- Seals a pool robot's lift-off dome to its flat steel deck, and carries the dome. Datum: deck top z = 0, dome axis.
- Dome neck: 396 mm outside diameter, 376 mm mouth. Its lower face stands at z 8 when the dome is seated, and its lower outer edge has a 5 mm radius. The dome's rim overhangs the neck at z 21.
- Deck: polished. Its openings reach a radius of 184 mm, and guide pegs reach 187 mm.
- Outside room: 211 mm radius at the handle's two pads, which lie on the deck; 219 mm at the latches.
- Two latches pull down with 140 N together. In work the dome is up to 0.1 bar below the water outside, which adds about 1.3 kN.
- It must stay on the dome each time that is lifted off, and seal again without care from the attendant.
- Chlorinated water, grit, sun on the poolside.
- 120 a year.

Bearing the dome and sealing it want different rubber sections, so one EPDM ring has both.

A solid foot, 8 mm thick and 8.1 mm wide, lies under the neck. Once the ring is stretched on, 7 mm of that width is under the neck. Latches and suction press 1.4 kN through it, some 8,800 mm²: 0.16 MPa, so it sinks little. Outside it hangs a thin skirt, 1.4 mm at its lip, which reaches 1.5 mm below the foot. The deck bends it outward even under light latch force, and a 4 mm deep relief behind it gives it room to flex. Grit or a small dent then doesn't hold the whole ring open.

The room at the handle sets the ring's outside radius, 203.5 mm. With 208 mm, the stretch would carry it to 209.7 mm, and the deck would bend the lip out by another 3 to 4 mm, to about 213 mm: some 2 mm into the handle's pads, where it can kink and leak. From 203.5 mm the ring stretches to 205.2 mm, and the bent lip reaches 209.2 mm at most. The guide pegs let the dome sit up to 1.4 mm off centre towards the handle, which makes 210.6 mm: still clear of the pads, at 211 mm. The stretched foot reaches 0.9 mm past the neck.

The upper part grips the neck: it is moulded at 392.4 mm for a 396 mm neck, a stretch of 0.9%, so the ring lifts off with the dome. At 20 mm high it stops 1 mm below the rim.

A two-plate press mould is enough. Its parting line is above the sealing face, where flash does no harm.

The part in build123d (millimetres):

```python
"""Dome seal. The ring bears the dome; its thin skirt is bent outward by the deck, and seals there."""

from build123d import *

DECK_Z = 180
RIM_Z = 201
NECK_R, NECK_Z, MOUTH_R = 198, 188, 188
SEAL_R = 203.5  # stretched on and bent outward, the lip stays clear of the handle's pads
SEAL_STRETCH, SKIRT_T, SKIRT_PRESS = 1.8, 1.4, 1.5


def outline(*corners, plane=Plane.XY, ease=fillet):
    """A polygon; a corner's third number is its radius."""
    with BuildSketch() as sketch:
        with BuildLine():
            Polyline(*(c[:2] for c in corners), close=True)
        make_face()
        for x, y, size in (c for c in corners if len(c) > 2):
            ease(sketch.vertices().sort_by_distance((x, y, 0))[0], size)
    return plane * sketch.sketch


seat, step, top, skirt = NECK_R - SEAL_STRETCH, NECK_Z - DECK_Z, RIM_Z - DECK_Z - 1, SEAL_R - SKIRT_T
with BuildPart() as seal:
    revolve(outline((MOUTH_R + 1, 0), (skirt - 5, 0), (skirt - 2, 4), (skirt - 0.6, 4), (skirt, -SKIRT_PRESS), (SEAL_R, -SKIRT_PRESS),
                    (SEAL_R, top, 5), (seat, top, 2), (seat, step, 4), (MOUTH_R + 1, step), plane=Plane.XZ))

result = seal.part
```
